The negative cable of a motorcycle battery bolts to this part, from above or from the front. Heights are from the floor of its well in the lid, y from the top bolt's axis, with the rear positive.

The cable seat is 18 mm up. Eyes are up to 12 mm across, on M5 x 10 bolts, or x 12 from above. A loose steel nut, 9 x 7 x 5 mm, serves both directions. It goes in from the left and must not turn.

The well is 15.6 mm wide from y = -5.3 to 10, then 13.2 mm wide back to 26. Resin fills it to 6 mm. Two keys on its floor, 8 x 1.6 mm and 2.5 mm high, stand at y = -2 and 6.

A lead post, 5.9 mm thick at the floor and 5.6 mm at 12.5 mm, rises at y = 19.2 and is fused in by torch. A cover lies above it at 16.5 mm.

Loads are 85 A, 200 N forwards and 4 N m. The foundry casts zinc but no lead. Yearly need: 300,000.

One nut for two bolt directions decides the shape. A pocket 7.3 mm square takes the 7 mm nut flat for the top hole or on edge for the front one, and its walls stop it turning. It opens to the left. The wall at its other end stops the nut under the holes.

It is die cast in antimonial lead, with slides for the pocket and holes, by a foundry that handles lead. Ours could cast it in zinc, but the post is lead, which hardly mixes with molten zinc, so the torch would make no sound joint for 85 A. Lead is far weaker than zinc, and that sets the front wall, 3.4 mm thick: 4 N m loads the walls in front of and behind the pocket, 10.5 mm apart, with 380 N each, and the front one has 23 mm² left beside its hole. That is about 17 MPa of shear. A wall 1 mm thinner would have only 16 mm² and bear 25 MPa, about all that cast antimonial lead bears. Cast samples must hold 4 N m and 200 N before the part is released. With some 2.5 mm of eye and washer, an M5 x 10 from the front still reaches about 4 mm into the 5 mm nut. Above the resin the block is about 12.4 x 13.8 mm, with 1 degree of draft and a 2 mm roof over the nut. The top hole stays wider than the thread for 12.5 mm, so an M5 x 12 doesn't bottom.

A flange 13.6 x 13.3 mm and a tail 10 mm wide, both 3 mm thick, anchor it under the resin. Slots fit the keys and hold the foot 1 mm off the floor. The front is cut back below, to clear the resin by 0.5 mm.

At the tail's end a sleeve surrounds the post, with a countersink for the melt, 1 mm below the cover.

The part in CadQuery (millimetres):

```python
"""Negative terminal, die cast in antimonial lead. Its z = 0 is the underside of the foot, 1 mm above the well's floor."""

from math import radians, tan
import cadquery as cq

HEIGHT = 129
DRAFT = 0.5
CAST_DRAFT = 1
CORE_DRAFT = 2
RIM_Z = 108.5
GLUE_BED = 0.5
POST_Y = -5.8
FUSED_D = 7.6
FUSED_H = 3
WELL_W = 15.6
WELL_FRONT = -30.3
WELL_BACK = -15
LEDGE_Z = 117
LID_WALL = 2
KEY_L, KEY_W, KEY_H, KEY_PLAY, KEY_YS = 8, 1.6, 1.5, 0.15, (-2, 6)
GROOVE_Z = RIM_Z + GLUE_BED
WELL_Z = GROOVE_Z + LID_WALL
TERMINAL_Y = -25
TERMINAL_W = 12.6
TERMINAL_L = 14
TERMINAL_FRONT = 7.3  # from the top bolt's axis; leaves 3.4 mm of lead in front of the pocket
BOLT_HOLE = 5.3
TERMINAL_R, TERMINAL_EDGE, TERMINAL_BEVEL = 1.4, 0.5, 1.1
POCKET, POCKET_R, ROOF, BOLT_ROOM, BOLT_ROOM_TIP = 7.3, 0.3, 2, 12.5, 1.5
STANDOFF, OVERHANG_GAP, TAIL_W, TAIL_T, SLEEVE_BORE, SLEEVE_TOP = 1, 0.5, 10, 3, 6, 126.5
NUT_L = 9
FOOT_Z = WELL_Z + STANDOFF
FOOT_FRONT, FOOT_BACK = WELL_FRONT + STANDOFF - TERMINAL_Y, WELL_BACK - STANDOFF - TERMINAL_Y
TERMINAL_H = HEIGHT - FOOT_Z
NECK_H = LEDGE_Z + OVERHANG_GAP - FOOT_Z
POCKET_Z = TERMINAL_H - ROOF - POCKET / 2
TAIL_L = POST_Y - TERMINAL_Y
FUSED_Z = SLEEVE_TOP - FUSED_H


def rounded(width, length, radius):
    """Sketches a rectangle with rounded corners."""
    return cq.Sketch().rect(width, length).vertices().fillet(radius)


def turned(points, y=0):
    """Revolves a profile of (radius, z) points about the vertical axis at y."""
    return (
        cq.Workplane("XZ", origin=(0, y, 0))
        .polyline(points)
        .close()
        .revolve(360, (0, 0, 0), (0, 1, 0))
    )


def keys(play=0):
    """Two keys on a well's floor locate the terminal and hold it up, so that resin runs under it"""
    return (
        cq.Workplane("XY")
        .pushPoints([(0, y) for y in KEY_YS])
        .slot2D(KEY_L + 2 * play, KEY_W + 2 * play)
        .extrude(STANDOFF + KEY_H, taper=CORE_DRAFT)
    )


def nut_pocket():
    """Square, so that the nut lies flat for the top hole or on edge for the front one and cannot turn.
    It opens outboard; its end wall stops the nut under the holes and braces the block"""
    return (
        cq.Workplane("ZY", origin=(NUT_L / 2, 0, POCKET_Z))
        .placeSketch(rounded(POCKET, POCKET, POCKET_R))
        .extrude(TERMINAL_W, taper=-CAST_DRAFT)
    )


def bolt_hole():
    """Through the roof and on under the nut, so that a longer bolt does not bottom."""
    slope = tan(radians(DRAFT))
    top_r = BOLT_HOLE / 2 + (TERMINAL_H - POCKET_Z) * slope
    shoulder_r = top_r - BOLT_ROOM * slope
    tip_r = top_r - (BOLT_ROOM + BOLT_ROOM_TIP) * slope - BOLT_ROOM_TIP
    shoulder_z = TERMINAL_H - BOLT_ROOM
    tip_z = shoulder_z - BOLT_ROOM_TIP
    return turned([
        (0, tip_z),
        (tip_r, tip_z),
        (shoulder_r, shoulder_z),
        (top_r, TERMINAL_H),
        (0, TERMINAL_H),
    ])


back = TERMINAL_L - TERMINAL_FRONT
terminal = (
    cq.Workplane("XY", origin=(0, (back - TERMINAL_FRONT) / 2, 0))
    .placeSketch(rounded(TERMINAL_W, TERMINAL_L, TERMINAL_R))
    .extrude(TERMINAL_H, taper=CAST_DRAFT)
    .faces(">Z")
    .edges()
    .fillet(TERMINAL_EDGE)
)

# 45 degree bevel along the top of the back
bevel_y = back - TERMINAL_H * tan(radians(CAST_DRAFT)) - TERMINAL_BEVEL
bevel = (
    cq.Workplane("YZ", origin=(0, bevel_y, TERMINAL_H))
    .polyline([
        (-TERMINAL_BEVEL, TERMINAL_BEVEL),
        (2 * TERMINAL_BEVEL, -2 * TERMINAL_BEVEL),
        (2 * TERMINAL_BEVEL, TERMINAL_BEVEL),
    ])
    .close()
    .extrude(TERMINAL_W, both=True)
)
terminal = terminal.cut(bevel)

# a flange and a tail anchor it under the resin
flange = (
    cq.Workplane("XY", origin=(0, (FOOT_FRONT + FOOT_BACK) / 2, 0))
    .placeSketch(rounded(WELL_W - 2 * STANDOFF, FOOT_BACK - FOOT_FRONT, TERMINAL_EDGE))
    .extrude(TAIL_T, taper=CAST_DRAFT)
)
tail = (
    cq.Workplane("XY", origin=(0, TAIL_L / 2, 0))
    .rect(TAIL_W, TAIL_L)
    .extrude(TAIL_T, taper=CAST_DRAFT)
)
# sleeve round the post
sleeve_h = SLEEVE_TOP - FOOT_Z
sleeve = turned(
    [
        (0, 0),
        (TAIL_W / 2, 0),
        (TAIL_W / 2 - sleeve_h * tan(radians(CAST_DRAFT)), sleeve_h),
        (0, sleeve_h),
    ],
    TAIL_L,
)
terminal = terminal.union(flange).union(tail).union(sleeve)

# the front overhangs the resin and the rim of the well
overhang = (
    cq.Workplane("XY", origin=(0, (FOOT_FRONT - TERMINAL_W) / 2, 0))
    .rect(WELL_W, FOOT_FRONT + TERMINAL_W)
    .extrude(NECK_H)
)
terminal = terminal.cut(overhang)

front_hole = cq.Workplane("XZ", origin=(0, 0, POCKET_Z)).circle(BOLT_HOLE / 2).extrude(POCKET)
terminal = (
    terminal.cut(nut_pocket())
    .cut(bolt_hole())
    .cut(keys(KEY_PLAY).translate((0, 0, -STANDOFF)))
    .cut(front_hole)
)

# bore with a countersink for the melted post
bore_h = FUSED_Z - FOOT_Z
bore = turned(
    [
        (0, 0),
        (SLEEVE_BORE / 2 + bore_h * tan(radians(CAST_DRAFT)), 0),
        (SLEEVE_BORE / 2, bore_h),
        (FUSED_D / 2, sleeve_h),
        (0, sleeve_h),
    ],
    TAIL_L,
)
result = terminal.cut(bore)
```
